- Two of these, one at each end of a robot's nodding axis and working against each other, balance a top-heavy head so that it stays put without power.
- The head topples with 1.75 N m per radian. The drive's friction can hold a remainder of about 0.05 N m.
- Motion: 15° each way from upright, many times an hour.
- Space: 6 mm wide between a fixed cheek and the moving head block, round a core of up to 22 diameter.
- Fixed support: a 7 mm screw head on the cheek, 14.5 below and 16.1 beside the axis.
- Moving support: a 6 mm pin on the head, 20 above the axis and 14 to the same side as the screw head when upright.
- Neither end may come loose in use.
- 240 a year.

Each spring should supply a little under half of 1.75 N m per radian. A torsion coil of 1.8 mm spring steel wire, 26 mm mean diameter and 1.5 turns, gives about 0.8. At 15° the pair leaves 0.15 × 0.26 = 0.04 N m, which friction holds.

The coil rises 2 mm a turn. With the wire's thickness it takes 4.8 mm of the 6 mm gap. Its inside is 24.2 mm when upright and about 23.5 mm when wound 15° further, so it never grips the 22 mm core.

The legs are straight, 18 and 22 mm long, and simply lie against screw head and pin, so no hooks have to be bent. Each spring is fitted with 20° of preload. The model shows it in that state, with its legs parallel. It must be made with the legs splayed by 20°, which is 1.44 turns of 27 mm mean diameter; made as drawn, it would have no preload and its legs would come loose. That leaves 5° at the slack end of the nod, and the legs stay in contact. Fully wound, at 35°, the wire sees about 850 MPa.

The model, in CadQuery:

```python
"""Tilt spring. Two alike, one at each end of the nodding axis, turned to face each other so that they work against each other. They balance the top-heavy head, so that it stays where it is without power.

Drawn as fitted with the head upright, not as it is when free. z runs along the nodding axis from the cheek toward the head block, and starts 1.5 from the cheek, in the middle of the first leg's wire.
x points down, 11° toward the side of screw head and pin."""

import cadquery as cq

UP = (0, 0, 1)
SPRING_WIRE = 1.8
SPRING_R = 13
SPRING_TURNS = 1.5
SPRING_PITCH = 2
SPRING_LEGS = (18, 22)


def spring_path():
    coil = cq.Wire.makeHelix(SPRING_PITCH, SPRING_PITCH * SPRING_TURNS, SPRING_R).Edges()[0]
    ends = coil.startPoint(), coil.endPoint()
    first, second = (cq.Vector(UP).cross(end).normalized() * length for end, length in zip(ends, SPRING_LEGS))
    return [cq.Edge.makeLine(ends[0] - first, ends[0]), coil, cq.Edge.makeLine(ends[1], ends[1] + second)]


path = spring_path()
spring = (
    cq.Workplane("ZX", origin=path[0].startPoint().toTuple())
    .circle(SPRING_WIRE / 2)
    .sweep(cq.Wire.assembleEdges(path), transition="transformed")
)

result = spring
```
